The spray bar of a lawn sprinkler has a flat seat with 16 feed holes, 3.5 mm wide at 12 mm pitch, and we need the piece that closes this seat and sends out 16 jets, fanned evenly over 60° along the row, with at least 10 L/min at 2 bar and at most 20 at 4 bar. Measured from the first hole's centre, the seat runs from -6.9 to 186.9 mm; a groove 0.6 mm deep surrounds the holes, its centre line a rectangle of 189.5 x 7.4 mm centred on the row, 1.3 mm wide along the sides and 1.8 mm across the ends. The bar is ASA, lies in the sun and is tested at 6 bar, the owner clears the jets with a 0.9 mm needle, and 300,000 are needed a year.

The needle asks for jets wider than 0.9 mm, and the flow limit keeps them small. Sixteen of 1.0 mm have 12.6 mm², which at a discharge factor of 0.8 passes 12 L/min at 2 bar and 17 at 4.

The strip is moulded in ASA, which stands the sun and welds to the bar. Each jet leans 4° more than the last, up to 30° at the ends. Behind each orifice the passage opens as a cone of 32.5° half angle, wider than any lean, so all 16 cores draw straight out of one mould half. Each dome is cut off square to its jet.

A tongue 1.0 mm wide and 0.6 mm high fits the groove with 0.15 mm at each side and 0.4 mm at each end, where shrinkage over 190 mm adds up. A 0.3 mm ridge on it melts in ultrasonic welding. At 6 bar the seam carries 0.6 MPa × 189.5 × 7.4 mm = 840 N over 394 mm, or 2.1 N/mm.

The model, in CadQuery:

```python
"""Nozzle strip."""

from math import radians, tan
import cadquery as cq

JETS = 16
JET_PITCH = 12
JET_D = 1
JET_STEP = 4
NOZZLE_R = 4
NOZZLE_FACE = 3.7
STRIP_W = 11
STRIP_T = 1.5
STRIP_OVER = 6.5
TONGUE_H = 0.6
RIDGE_H = 0.3


def boss(r0, z0, r1, z1):
    return (
        cq.Workplane("XZ")
        .polyline([(0, z0), (r0, z0), (r1, z1), (0, z1)])
        .close()
        .revolve(360, (0, 0, 0), (0, 1, 0))
    )


JET_X = [k * JET_PITCH for k in range(JETS)]
JET_LEAN = [(k - (JETS - 1) / 2) * JET_STEP for k in range(JETS)]


def rounded(length, width, radius):
    return cq.Sketch().rect(length, width).vertices().fillet(radius)


def strip_seam(side, end, z, height, taper=0):
    """The weld seam round the jets, so wide along its sides and at its ends"""
    length, width = JET_X[-1] + 9.5, 7.4
    plane = cq.Workplane("XY", origin=(JET_X[-1] / 2, 0, z))
    outer = plane.placeSketch(
        rounded(length + end, width + side, 1.5 + side / 2)
    ).extrude(-height, taper=taper)
    inner = plane.placeSketch(
        rounded(length - end, width - side, 1.5 - side / 2)
    ).extrude(-height, taper=-taper)
    return outer.cut(inner)


def jet_place(k):
    return cq.Location((JET_X[k], 0, 0), (0, 1, 0), JET_LEAN[k])


# a cone that opens wider than the jets lean and runs right out to the orifice, so that it draws straight
cone = tan(radians(JET_LEAN[-1] + 2.5))
passage = (
    cq.Workplane("XY")
    .sphere(2.4)
    .rotate((0, 0, 0), (1, 0, 0), 90)
    .union(boss(JET_D / 2 + (NOZZLE_FACE - 1.4) * cone, 1.4, JET_D / 2 - 0.3 * cone, NOZZLE_FACE + 0.3))
)

nozzle = (
    cq.Workplane("XY")
    .sphere(NOZZLE_R)
    .rotate((0, 0, 0), (0, 1, 0), 90)
    .cut(
        cq.Workplane("XY", origin=(0, 0, NOZZLE_FACE))
        .box(3 * NOZZLE_R, 3 * NOZZLE_R, NOZZLE_R, centered=(True, True, False))
    )
)

strip = (
    cq.Workplane("XY", origin=(JET_X[-1] / 2, 0, 0))
    .box(JET_X[-1] + 2 * STRIP_OVER, STRIP_W, STRIP_T, centered=(True, True, False))
    .faces(">Z")
    .edges("|X")
    .chamfer(1)
)
for k in range(JETS):
    strip = strip.union(nozzle.val().moved(jet_place(k)))

# the nozzles end at the underside of the strip
strip = strip.cut(
    cq.Workplane("XY", origin=(JET_X[-1] / 2, 0, -2 * NOZZLE_R))
    .box(JET_X[-1] + 4 * STRIP_OVER, 2 * STRIP_W, 2 * NOZZLE_R, centered=(True, True, False))
)
for k in range(JETS):
    strip = strip.cut(passage.val().moved(jet_place(k)))

strip = strip.union(strip_seam(1, 1, 0, TONGUE_H))
strip = strip.union(strip_seam(0.45, 0.45, -TONGUE_H, RIDGE_H, taper=32))  # energy director, drawn as moulded

result = strip
```
